- Holds the back of a right hand in a splint while four lines pull the fingers open across its front edge.
- Datum: the hand's axis at rim level; x is negative toward the fingers, angles run from the crown, thumb side negative.
- The hand with its padding is about 92 mm wide. The knuckles lie between x = -82 and -72, and the thumb leaves the hand between x = -65 and -38, up to 20 mm above the rim.
- 3.2 mm rivet holes: x -23 at -64 degrees and x -37 at 55 (strap and wrist stay together); x -86 at -65 and x -60 at 75 (web strap).
- Lines of 0.7 mm cross the front at x -98 at -35, -4 and 22 degrees, and at x -93 at 60. Each carries up to 58 N and slides up to 32 mm.
- The hand lifts into the shell with up to 170 N.
- Warm skin; 40 a year, without moulding tools.

A sheet of PETG, 2.5 mm thick, is formed over a model of the hand and trimmed on the router. At this volume that gives a close fit without a mould. The arch spreads the 170 N over the back of the hand.

The thumb side has a notch 22 mm high with rounded corners, so the thumb's root moves freely. Behind the notch the rim runs on toward the wrist and leaves material round the stay's rivet.

A sharp sheet edge would wear a sliding line. Each line therefore gets a round groove 4 mm across, whose floor curves over the edge with a 4 mm radius. The groove also keeps the line from wandering sideways.

Vents of 1 mm lie about 7 mm apart, clear of grooves, rivets and edges.

CAD program (build123d, mm):

```python
"""Hand shell."""

import cmath
import functools
import math
from collections import namedtuple
from build123d import *

WALL = 2.5
DRAFT = 0.06  # lean of the shells' flanks
VENT_D, VENT_PITCH, VENT_MARGIN = 1, 7, 3
VENT_INDEX = 45
WRIST_LIFT, WRIST_ROLL = 20, -5
Splint = namedtuple("Splint", "place fullness rows thumb_side far_side")  # rows: x, y0, y1, height; sides: trim line (x, z, corner radius)
FOREARM = Splint(
    Pos(0, 0, 35), 2.25,
    ((-18, -52, 49, 44), (5, -46, 44, 43), (28, -41.5, 40.5, 43), (55, -39, 39, 44), (90, -42, 42, 48),
     (130, -45, 45, 53), (170, -47, 47, 56), (210, -47, 47, 57), (250, -45, 45, 56)),
    ((3, 64, 0), (3, 39, 25), (-1, 26, 25), (-1, 0, 5), (184, 0, 25), (238, 47, 12), (238, 64, 0)),
    ((3, 64, 0), (3, 36, 15), (-11, 24, 10), (-11, 0, 5), (192, 0, 25), (238, 47, 12), (238, 64, 0)))
HAND = Splint(
    Pos(0, -7, 26) * Rot(Y=WRIST_LIFT) * Rot(X=WRIST_ROLL), 2.9,
    ((-110, -48, 46.5, 48.5), (-85, -49, 46.5, 47), (-60, -49, 47.5, 45.5), (-35, -48.5, 50, 45), (-15, -44, 52.5, 46), (4, -39, 54, 48)),
    ((-98, 56, 0), (-98, 0, 5), (-71, 0, 4), (-63, 22, 12), (-40, 22, 12), (-31, 0, 4), (-6, 0, 4), (-18, 31, 15), (-29, 39, 7), (-29, 56, 0)),
    ((-98, 56, 0), (-98, 44, 20), (-89, 3, 5), (-18, 3, 5), (-29, 33, 15), (-29, 56, 0)))
STAYS = {"Thumb-side": (10, -76, -3), "Far-side": (14, 70, -13)}  # rivet on the forearm shell (x, angle from the crown), x of the gap
GROOVES = {"Index": (-98, -35), "Middle": (-98, -4), "Ring": (-98, 22), "Little": (-93, 60)}  # x and angle at which each line crosses the hand shell's front edge
GROOVE_D, GROOVE_R, GROOVE_SLOPES = 4, 4, (15, 55)  # a round groove whose floor curves down over the edge, between these slopes
WEB_W, WEB_T, HOOK_T = 20, 1.2, 1.0
RING_WIRE = 2.5
RING_PITCH = 8
FOLD_R = (RING_WIRE + WEB_T) / 2
TAB_HEAD, TAB_REACH = 9, 13  # from the rivet to the tab's end, and to the ring
RIVET_HOLE = 3.2
RIVET_CAP = 9
Strap = namedtuple("Strap", "shell place near swing far under tail", defaults=[None] * 3)
STRAPS = {
    "Forearm": Strap(FOREARM, Pos(152, 0, 0), -76, 10, (62, 84), ((15, 1, 33), (-13, 1, 33)), (64, 32)),
    "Wrist": Strap(FOREARM, Pos(42, 0, 0), -52, 20, (56, 84), ((22, 3, 19), (-22, 2, 19)), (50, 26)),
    "Hand": Strap(HAND, Pos(-30, 0, 0) * Rot(Z=9), -64, 10, (55, 84), ((43, 0, 9), (-35, -1, 8)), None),
    "Web": Strap(HAND, Pos(-87, 0, 0) * Rot(Y=12) * Rot(Z=-4), -65, 5),
}
WEB_LEAVE, WEB_BEND_R, WEB_END = 25, 4, (-60, 75)  # its angle to the ring; x and angle of its far rivet
WEB_PALM, WEB_EDGE = Pos(-72, 0, -11) * Rot(Y=26) * Rot(X=4), Pos(-64, 40, -3) * Rot(Y=-10) * Rot(X=18)
WEB_HOOK_AT, WEB_HOOK_L = 3, 55
Digit = namedtuple("Digit", "knuckle spread rise roll twist bones radii bends studs tip root stroke")
DIGITS = {  # bends: flexion of each joint as drawn; stroke: line paid out, and drawn in until the digit is straight
    "Thumb": Digit((-50, -54.5, 46), 35, -10, -60, 0, (31,), (12.5,), (10, 8), (7,), "Thumb", (-31, -24, 50), (-17, 5)),
    "Index": Digit((-66, -29, 77.5), 7.5, 13, 12, -12, (36, 22), (10.7, 10.4), (7, 13, 7), (26, 10), "Finger", (-42, -25, 67), (-20, 7.5)),
    "Middle": Digit((-67, -9, 82.5), 6, 13, 11, 4, (41, 23), (10.7, 10.4), (7, 13, 7), (31, 9), "Finger", (-42, -7, 71), (-20, 7.5)),
    "Ring": Digit((-66, 10, 77), 2.5, 13, 15, 0, (37, 23), (10, 9.8), (7, 13, 7), (27, 12), "Finger", (-42, 11, 66), (-20, 7.5)),
    "Little": Digit((-64, 23, 61), -0.5, 7, 17, 25, (31, 17), (9, 8.7), (7, 13, 7), (27, 8), "Little", (-42, 20, 55), (-17, 7)),
}
NUT_HOLE = 4
MUSCLE_ENDS = (19, 19)  # straight at the front and at the rear
CURVES = {"Finger": (820, 6), "Thumb": (430, 12), "Little": (435, 10)}  # radius and angle of the arc in which each lies
Muscle = namedtuple("Muscle", "curve tip yaw pitch roll cap key")  # key: the angle from the crown at which its cap's key stands
CAP_L, LITTLE_CAP_L = 46, 37  # from stop to stop, 12 mm or more of each cap's skirt lies in its bore
MUSCLES = {
    "Thumb": Muscle("Thumb", (47, -27.5, 77.5), -7, 4, -20, CAP_L, 10),
    "Index": Muscle("Finger", (50, -15, 84.5), -8, 6, 63, CAP_L, 28),
    "Middle": Muscle("Finger", (48, 0, 87), -2, 8.5, 45, CAP_L, 46),
    "Ring": Muscle("Finger", (49, 15.5, 84.5), 4.5, 8, 12, CAP_L, 64),
    "Little": Muscle("Little", (57, 29, 77), 9.5, 1, 0, LITTLE_CAP_L, 160),
}
STEM_L = 5
PLUG_L = 4
ADJUSTER_L = 13
PRINT_PLAY = 0.2
CAP_SEAT = ADJUSTER_L + STEM_L
HOLDER_L = 30
HOLDER_WEB_AT = 20
HOLDER_WEB = 2.4
EAR_AT = 16
EAR_OUT = 11.5
CLAMP_AT = 25.5
PORT_FACE = PLUG_L + HOLDER_WEB + 2 * PRINT_PLAY  # the fitting clamps its seal on the plug, never on the web
SCREW_HEAD = 4.7
SCREW_CLEAR = 2.7
SINK_D = SCREW_HEAD + 0.3
BRIDGE_SCREWS = ((90, -11), (90, 9))  # x, angle from the crown
FOOT_AT = 71
FOOT_ANGLE = 61


def oval(half, high, fullness, angle):
    """A point of a superellipse, at an angle from its crown."""
    s, c = math.sin(math.radians(angle)), math.cos(math.radians(angle))
    r = (abs(s) ** fullness + abs(c) ** fullness) ** (-1 / fullness)
    return half * r * s, high * r * c


@functools.cache
def mould_of(fullness, rows, depth, skirt):
    sections = []
    for k, (x, y0, y1, high) in enumerate(rows):
        x += depth * ((k == len(rows) - 1) - (k == 0))
        crown = [oval((y1 - y0) / 2 - depth, high - depth, fullness, a) for a in range(-90, 91, 15)]
        low = skirt + depth
        points = [(crown[0][0], -low), *crown, (crown[-1][0], -low)]
        points = [Vector(x, (y0 + y1) / 2 + y * (1 - DRAFT * z / abs(crown[0][0])), z) for y, z in points]
        sections.append(Wire([Edge.make_spline(points, parameters=list(range(len(points)))), Edge.make_line(points[-1], points[0])]))
    return Solid.make_loft(sections)


def form(shell, depth=0):
    """What lies within a shell's outer face, or within the face that far below it; it runs on below the rim."""
    return mould_of(shell.fullness, shell.rows, depth, 10 - depth / 2)


@functools.cache
def skin_of(fullness, rows, depth):
    return max(mould_of(fullness, rows, depth, 10 - depth / 2).faces(), key=lambda f: f.area)


def strike(shell, start, way, depth=0):
    """Where a ray from inside meets a shell's face, and the normal there."""
    start, way = Vector(start), Vector(way).normalized()
    hits = skin_of(shell.fullness, shell.rows, depth).find_intersection_points(Axis(start, way))
    point, normal = max(hits, key=lambda h: (h[0] - start).dot(way))
    return point, normal * math.copysign(1, normal.dot(way))


def frame(origin, up, along=(1, 0, 0)):
    up = Vector(up).normalized()
    return Plane(origin, x_dir=Vector(along) - up * up.dot(Vector(along)), z_dir=up).location


def at(place, x=0, y=0, z=0):
    return (place * Pos(x, y, z)).position


def way(place, x=0, y=0, z=0):
    return at(place, x, y, z) - place.position


def fan(angle):
    return Vector(0, math.sin(math.radians(angle)), math.cos(math.radians(angle)))


def spot(shell, x, angle):
    """A place on a shell's outer face, with z along the normal."""
    return frame(*strike(shell, (x, 0, 0), fan(angle)))


def below(shell, place, radius):
    """How far under a place a flat head of that radius bears on the shell's inner face."""
    rim = [place * Rot(Z=a) * Pos(radius, 0, -10) for a in range(0, 360, 45)]
    return max(10 - (strike(shell, p.position, way(p, z=1), WALL)[0] - p.position).length for p in rim)


def inner_mouth(shell, place):
    """Where the hole at a place comes out on the shell's inner face, with z toward the arm."""
    return place * Pos(0, 0, -below(shell, place, 0)) * Rot(X=180)


def belt(circles):
    """The straights (from, to) of a band that runs round circles (centre, radius; positive turns left), as complex numbers."""
    runs = []
    for (a, ra), (b, rb) in zip(circles, circles[1:]):
        heading = cmath.rect(1, cmath.phase(b - a) - math.asin((rb - ra) / abs(b - a)))
        runs.append((a - 1j * ra * heading, b - 1j * rb * heading))
    return runs


Ribbon = namedtuple("Ribbon", "start bends run_out")
Bend = namedtuple("Bend", "run angle radius skew")  # a straight, then a turn toward +z about a line that lies skew to the square


def past(place, bend, share=1):
    """The place on a ribbon's middle line, so far through its next bend."""
    turn, radius = bend.angle * share, math.copysign(bend.radius, bend.angle)
    drift = -math.radians(turn) * radius * math.tan(math.radians(bend.skew))
    return place * Pos(bend.run, 0, 0) * Rot(Z=bend.skew) * Pos(0, drift, radius) * Rot(Y=-turn) * Pos(0, 0, -radius) * Rot(Z=-bend.skew)


def onto(place, face, radius):
    """The bend that takes a ribbon from a place onto a plane face."""
    point, normal = at(place.inverse() * face), way(place.inverse() * face, z=1)
    turn, skew = math.acos(normal.Z), math.atan(normal.Y / normal.X)
    return Bend(point.dot(normal) / normal.X - radius * math.tan(turn / 2) / math.cos(skew), -math.copysign(math.degrees(turn), normal.X), radius, math.degrees(skew))


def across(place):
    """A band's own frame in a section across the limb: x to the far side, y up."""
    return place * Plane.YZ.location


def touch(shell, place, angle, depth=0):
    """Where a band in a section touches a shell: the point, the normal, and the shell's slope across the band."""
    point, normal = strike(shell, place.position, way(place, *fan(angle)), depth)
    local = across(place).inverse()
    p, n = at(local, *point), way(local, *normal)
    return complex(p.X, p.Y), complex(n.X, n.Y) / math.hypot(n.X, n.Y), abs(n.Z)


def hugging(tangents, flat):
    """The arcs that join tangents (point, normal) in turn, clockwise, and leave a straight at each."""
    arcs = []
    for (p, n), (q, m) in zip(tangents, tangents[1:]):
        turn = cmath.phase(n / m)
        first = ((q - p) / m).real / math.sin(turn)
        corner = p - 1j * n * first
        reach = min(first, abs(q - corner)) - flat
        radius = reach / math.tan(turn / 2)
        arcs.append((corner + 1j * n * reach - n * radius, -radius))
    return arcs


def rounded(corners):
    """The arcs of a trim line (x, z, corner radius), as circles for belt()."""
    points = [complex(x, z) for x, z, _ in corners]
    circles = [(points[0], 0)]
    for a, b, c, (_, _, radius) in zip(points, points[1:], points[2:], corners[1:]):
        turn, heading = cmath.phase((c - b) / (b - a)), (b - a) / abs(b - a)
        circles.append((b + heading * complex(-radius * math.tan(abs(turn) / 2), math.copysign(radius, turn)), math.copysign(radius, turn)))
    return circles + [(points[-1], 0)]


@functools.cache
def trim_face(corners):
    runs, xy = belt(rounded(corners)), lambda p: (p.real, p.imag)
    with BuildSketch(Plane.XZ) as side:
        with BuildLine():
            for a, b in runs + [(runs[-1][1], runs[0][0])]:
                Line(xy(a), xy(b))
            for (a, b), (c, _) in zip(runs, runs[1:]):
                TangentArc(xy(b), xy(c), tangent=xy(b - a))
        make_face()
    return side.sketch.face()


Lacing = namedtuple("Lacing", "tab ring end strap hook")


@functools.cache
def lacing(name):
    """A strap's parts in its section: places of the tab's rivet, the ring and the far rivet, and the paths of webbing and hook tape."""
    s = STRAPS[name]
    seat = lambda p, n, slope, give=WEB_T / 3: (p + n * max(0, slope * WEB_W / 2 - give), n)
    place = lambda p, n, along: frame((p.real, p.imag, 0), (n.real, n.imag, 0), (along.real, along.imag, 0))
    tab, out = seat(*touch(s.shell, s.place, s.near), WEB_T / 8)
    bar = tab + out * complex(FOLD_R + WEB_T / 2, TAB_REACH)
    hang = 1j * out * cmath.rect(1, math.radians(s.swing))
    fold = bar + hang * RING_PITCH
    near = place(tab, out, 1j * out), place((bar + fold) / 2, -1j * hang, hang)
    if not s.under:
        return Lacing(*near, *slant_lacing(near[1]))
    flanks = [touch(s.shell, s.place, a) for a in s.far]
    (end, up), rim = [seat(p, n, max(slope for _, _, slope in flanks)) for p, n, _ in flanks]
    flank = hugging([(p + n * WEB_T / 2, n) for p, n in ((end, up), rim)], RIVET_CAP / 2)
    under = [(complex(y, z), -r) for y, z, r in s.under]
    back = lambda gap: [(c, gap - r) for c, r in under[::-1]]
    strap = [(end + up * complex(WEB_T / 2, TAB_HEAD), 0), *flank, *under, (fold, FOLD_R)]
    outer = back(WEB_T + HOOK_T)
    outer, tail = (outer, complex(*s.tail)) if s.tail else (outer[:1], belt(outer)[0][1])
    runs = belt([(fold, FOLD_R), *outer, (tail, 0)])
    inward = lambda p, run: p + 0.5j * (WEB_T + HOOK_T) * (run[1] - run[0]) / abs(run[1] - run[0])
    hook = [(inward(runs[1][0], runs[1]), 0), *back((WEB_T + HOOK_T) / 2)[1:len(outer)], (inward(tail, runs[-1]), 0)]
    return Lacing(*near, place(end, up, -1j * up), strap + outer + [(tail, 0)], hook)


def slant_lacing(ring):
    """The web strap's far rivet, and its webbing and hook tape as ribbons."""
    local, layer = strap_frame("Web").inverse(), WEB_T + HOOK_T
    palm_face, flank = local * WEB_PALM, local * spot(HAND, *WEB_END) * Pos(0, 0, WEB_T / 2) * Rot(X=180)
    places, bends = [ring * Pos(RING_PITCH / 2, 0, 0) * Rot(X=180) * Rot(Y=-WEB_LEAVE) * Pos(0, 0, FOLD_R)], []
    for face in (palm_face, local * WEB_EDGE, flank):
        bends.append(onto(places[-1], face, WEB_BEND_R))
        places.append(past(places[-1], bends[-1]))
    reach = at(places[-1].inverse() * flank).X
    runs = [bend.run for bend in bends] + [reach + TAB_HEAD]
    fold = Bend(runs[0], -180, FOLD_R, 0)
    folded = past(places[0] * Rot(Z=180), fold._replace(run=0))
    back = onto(folded, palm_face * Pos(0, 0, -layer) * Rot(X=180), WEB_BEND_R + layer)
    hook = places[1] * Pos(WEB_HOOK_AT, 0, -layer / 2)
    strap = Ribbon(places[-1] * Pos(runs[-1], 0, 0) * Rot(Z=180), [bend._replace(run=run) for bend, run in zip(bends, runs[1:])][::-1] + [fold, back],
                   at(past(folded, back).inverse() * hook, WEB_HOOK_L).X)
    return places[-1] * Pos(reach, 0, WEB_T / 2) * Rot(Y=180), strap, Ribbon(hook, [], WEB_HOOK_L)


def strap_frame(name):
    return across(STRAPS[name].place)


def stay_rivets(name):
    """A stay's two rivets, each in the frame of its shell."""
    laced = lacing("Hand")
    return spot(FOREARM, *STAYS[name][:2]), strap_frame("Hand") * (laced.tab if name == "Thumb-side" else laced.end)


def cap_frame(digit):
    """On the adjuster's face; the cap's key stands toward +z, its pin toward -y."""
    m = MUSCLES[digit]
    return Pos(m.tip) * Rot(Z=m.yaw) * Rot(Y=-m.pitch) * Rot(X=-m.key)


def hose_frame(digit):
    m = MUSCLES[digit]
    return cap_frame(digit) * Pos(CAP_SEAT, 0, 0) * Rot(X=m.key + m.roll)


def hose_end(curve):
    radius, angle = CURVES[curve]
    return Pos(MUSCLE_ENDS[0], 0, -radius) * Rot(Y=angle) * Pos(MUSCLE_ENDS[1], 0, radius)


def plug_frame(digit):
    """The hose's rear end."""
    return hose_frame(digit) * hose_end(MUSCLES[digit].curve)


@functools.cache
def holder_frame(digit):
    """The middle of the holder's mouth, with z square to the shell."""
    mouth = plug_frame(digit) * Pos(PORT_FACE - HOLDER_WEB - HOLDER_WEB_AT, 0, 0)
    middle, along = at(FOREARM.place.inverse() * mouth, HOLDER_L / 2), way(mouth, x=1)
    _, normal = strike(FOREARM, (middle.X, 0, 0), (0, middle.Y, middle.Z))
    return frame(mouth.position, normal - along * normal.dot(along), along)


@functools.cache
def holder_screws(digit):
    """On the forearm shell's outer face: under the holder's ear, under its rear end, and opposite the ear."""
    place = FOREARM.place.inverse() * holder_frame(digit)
    return [frame(*strike(FOREARM, at(place, x, y, -25), way(place, z=1)), way(place, x=1)) for x, y in ((EAR_AT, -EAR_OUT), (CLAMP_AT, 0), (EAR_AT, EAR_OUT))]


def bridge_feet():
    """The legs' screws, on the forearm shell's outer face."""
    return [spot(FOREARM, FOOT_AT, side * FOOT_ANGLE) for side in (-1, 1)]


def nut_places():
    """On the forearm shell's outer face: under the holders' ears, and under the bridge's feet."""
    return [holder_screws(digit)[0] for digit in DIGITS] + bridge_feet()


def fixing_holes(shell):
    """Places on the outer face, with diameter, and whether the hole is countersunk from inside."""
    holes = [(strap_frame(n) * p, RIVET_HOLE, False) for n, s in STRAPS.items() if s.shell is shell for p in (lacing(n).tab, lacing(n).end)]
    if shell is FOREARM:
        holes += [(stay_rivets(n)[0], RIVET_HOLE, False) for n in STAYS]
        holes += [(p, NUT_HOLE, False) for p in nut_places()]
        holes += [(p, SCREW_CLEAR, True) for p in [holder_screws(digit)[1] for digit in DIGITS] + [spot(FOREARM, *screw) for screw in BRIDGE_SCREWS]]
    return holes


def indexed(normal):
    """Of the directions from which a shell is drilled, the nearest to a normal, as its angle from the crown."""
    return VENT_INDEX * round(math.degrees(math.atan2(normal.Y, normal.Z)) / VENT_INDEX)


@functools.cache
def groove_frame(digit):
    """On the axis round which a line's groove curves, with x the way the line runs and z out of the hand shell."""
    edge, (first, last) = spot(HAND, *GROOVES[digit]), map(math.radians, GROOVE_SLOPES)
    heading = edge.position - at(HAND.place.inverse(), *MUSCLES[digit].tip)
    return frame(edge.position, way(edge, z=1), heading) * Pos(-GROOVE_R * math.sin(last), 0, -GROOVE_R * math.cos(first))


def vents(shell):
    """Staggered rows from the crown down both flanks, clear of the edges, the grooves and the fixing holes."""
    taken, places = [p.position for p, _, _ in fixing_holes(shell)] + [spot(HAND, *g).position for g in GROOVES.values() if shell is HAND], []
    first, last = shell.thumb_side[0][0] - 2 * VENT_MARGIN, shell.thumb_side[-1][0] + 6 * VENT_MARGIN * (shell is HAND)
    for row in range(int((last - first) / VENT_PITCH) + 1):
        x = first + row * VENT_PITCH
        for side, trim in ((-1, trim_face(shell.thumb_side)), (1, trim_face(shell.far_side))):
            reach = strike(shell, (x, 0, 0), fan(0))[0].Z
            angle = math.degrees(VENT_PITCH / reach) * (0.5 if row % 2 else side > 0)
            while angle < 87:
                point, normal = strike(shell, (x, 0, 0), fan(side * angle))
                seen = Vector(x, 0, point.Z - WALL * normal.Z)
                if trim.is_inside(seen) and trim.outer_wire().distance_to(seen) > VENT_MARGIN and min((point - p).length for p in taken) > 2 * VENT_MARGIN:
                    places.append(frame(point, fan(indexed(normal))))
                angle += math.degrees(VENT_PITCH / math.hypot(point.Y, point.Z))
    return places


def make_shell(shell):
    with BuildPart() as outline:
        extrude(trim_face(shell.thumb_side), 70, dir=(0, -1, 0))
        extrude(trim_face(shell.far_side), 70, dir=(0, 1, 0))
    with BuildPart() as sheet:
        add(form(shell))
        add(form(shell, WALL), mode=Mode.SUBTRACT)
        add(outline.part, mode=Mode.INTERSECT)
        for place, d, sunk in fixing_holes(shell):
            with Locations(inner_mouth(shell, place)):
                Cylinder(d / 2, 4 * WALL, mode=Mode.SUBTRACT)
                if sunk:
                    with Locations((0, 0, 0.5)):
                        Cone(0, SINK_D / 2 + 0.5, SINK_D / 2 + 0.5, align=(Align.CENTER, Align.CENTER, Align.MAX), mode=Mode.SUBTRACT)
        with Locations(*vents(shell)):
            Cylinder(VENT_D / 2, 3.5 * WALL, mode=Mode.SUBTRACT)
    return sheet.part


with BuildPart() as groove:
    with BuildSketch(Plane.YZ):
        with Locations((0, GROOVE_R + GROOVE_D / 2)):
            Circle(GROOVE_D / 2)
    revolve(axis=Axis.Y, revolution_arc=90)
with BuildPart() as shell:
    add(make_shell(HAND))
    with Locations(*[groove_frame(digit) for digit in GROOVES]):
        add(groove.part, mode=Mode.SUBTRACT)

result = shell.part
```
